We need a label round the two rocker switches, mains and heater, on the right side panel of a laboratory slide stainer. Take the point midway between the switches as datum.

- The switches sit 21 mm to either side of it, in panel cut-outs 22 wide and 30 high.
- Each switch has a flange 31 wide and 33 high, which lands on the label after the label is on the panel.
- The switch's catches grip 1.85 mm below the flange, and the panel's bare steel takes 1.5 mm of that.
- The wording goes above the switches.
- The panel is flat for 50 mm to each side and 60 mm above and below.

It is white powder-coated steel and gets wiped with alcohol. 200 a year.

The catches leave 0.35 mm over the bare steel. But powder coat is usually 0.06 to 0.08 mm thick on each face, which leaves only 0.19 to 0.23 mm. A 0.3 mm label would be 0.07 to 0.11 mm too thick, and the catches wouldn't snap in behind the panel. The sheet itself may also be up to 0.08 mm over its gauge, which leaves 0.11 mm at worst. So the label is 0.1 mm thick, adhesive included. It is self-adhesive PET film, which stands up to alcohol wipes. It is cut to outline with a simple rule die.

Two windows of 23.6 × 31.6 mm sit 42 mm apart. That is 0.8 mm clear of the panel's cut-outs all round, so a label stuck on slightly askew doesn't foul a switch. The flanges still cover the windows, by 0.7 mm at top and bottom and 3.7 mm at the sides, and they keep a cloth off the film's inner edges. They don't clamp the film, as the switches have 0.09 to 0.13 mm of play on sheet of true gauge.

The outline is 84 × 47 mm and sits 4 mm above the switches' centre line. This leaves a strip 11 mm high above the flanges for the wording, and 3 mm below them. The outer corners are rounded to 3 mm, since a sharp corner is where a cloth starts to lift a label.

CAD program (OpenSCAD, mm):

```openscad
// Switch label.

$fn = 96;

SWITCH_Y = [402, 444];
SWITCH_HOLE = [22, 30];
LABEL_T = 0.1;  // with its adhesive: the switches' catches leave 0.11 at worst
TAG_SIZE = [84, 47];
TAG_RISE = 4;
eps = 0.01;

module rounded(size, r) {
    offset(r = r)
        square([size[0] - 2 * r, size[1] - 2 * r], center = true);
}

module window(size, r, deep) {
    translate([0, 0, -deep - eps])
        linear_extrude(deep + 2 * eps)
            rounded(size, r);
}

function grown(size, by) = [size[0] + 2 * by, size[1] + 2 * by];

difference() {
    translate([0, TAG_RISE, 0])
        linear_extrude(LABEL_T)
            rounded(TAG_SIZE, 3);
    for (y = SWITCH_Y)
        translate([y - (SWITCH_Y[0] + SWITCH_Y[1]) / 2, 0, LABEL_T])
            window(grown(SWITCH_HOLE, 0.8), 0.5, LABEL_T);
}
```
